Room air runs through a flat sheet-metal duct under a hot cabinet, and should cool one round spot above it and nothing else. The part needed roofs this duct: between its walls, 138.4 mm apart, from the inner face of its front wall (the datum) to its open end at 467.2 mm, with the roof's underside 65.2 mm above the duct's floor and the walls rising 12 mm beyond that. A soft round collar, 120 mm in diameter, comes down through the roof with its centre at 81.2 mm on the duct's centre line. A light insulation mat lies on top, the surface above it reaches 180 °C, and the air may be damp. Yearly need: 2,500.

The roof carries only a light mat, so thin sheet will do: 0.8 mm stainless 304, which resists damp and leads little heat along the duct. It is laser cut and folded.

The sheet fills the 138.4 mm between the walls. Both long edges turn up by 12 mm, as far as the walls reach. These flanges lie flat against the walls, which gives a lap for spot welds and closes the long joints without a separate seal. They also stiffen the lid beside the 120 mm hole, where only 9.2 mm of sheet is left on each side.

The hole matches the collar's diameter, so the soft collar closes the joint itself. The ends stay plain: the front one butts against the duct's wall, and the rear one ends with the duct.

The model, in CadQuery:

```python
"""Duct lid, drawn upside down: the roof's underside lies at z = 0 and the flanges hang down. The inner face of the duct's front wall is at y = 180.8."""

import cadquery as cq

THIN = 0.8
SHEET = 1
PLATE = 1.5
DEPTH = 649
CHAMBER_D = 505
SPACER = 6
RIM_T = 2
MOUTH_Y = PLATE + SPACER + RIM_T
MIDDLE_Y = MOUTH_Y + CHAMBER_D / 2
DUCT_W = 140
DUCT_Y = 180
DUCT_LAP = 12
COLLAR_D = 120
DUCT_L = DEPTH - SHEET - DUCT_Y


def rounded(w, height, r):
    """A block as long as the lid, standing on the flanges' lower edge, with its long top edges rounded."""
    return (
        cq.Workplane("XY", origin=(0, DUCT_Y + THIN, -DUCT_LAP))
        .box(w, DUCT_L - THIN, height, centered=(True, False, False))
        .edges("|Y and >Z")
        .fillet(r)
    )


# Roofs the duct under a layer of wool, so that only the spot in the collar is cooled
lid = rounded(DUCT_W - 2 * THIN, DUCT_LAP, 2 * THIN).cut(
    rounded(DUCT_W - 4 * THIN, DUCT_LAP - THIN, THIN)
)
collar = cq.Workplane("XY", origin=(0, MIDDLE_Y, 0)).circle(COLLAR_D / 2).extrude(5, both=True)

result = lid.cut(collar)
```
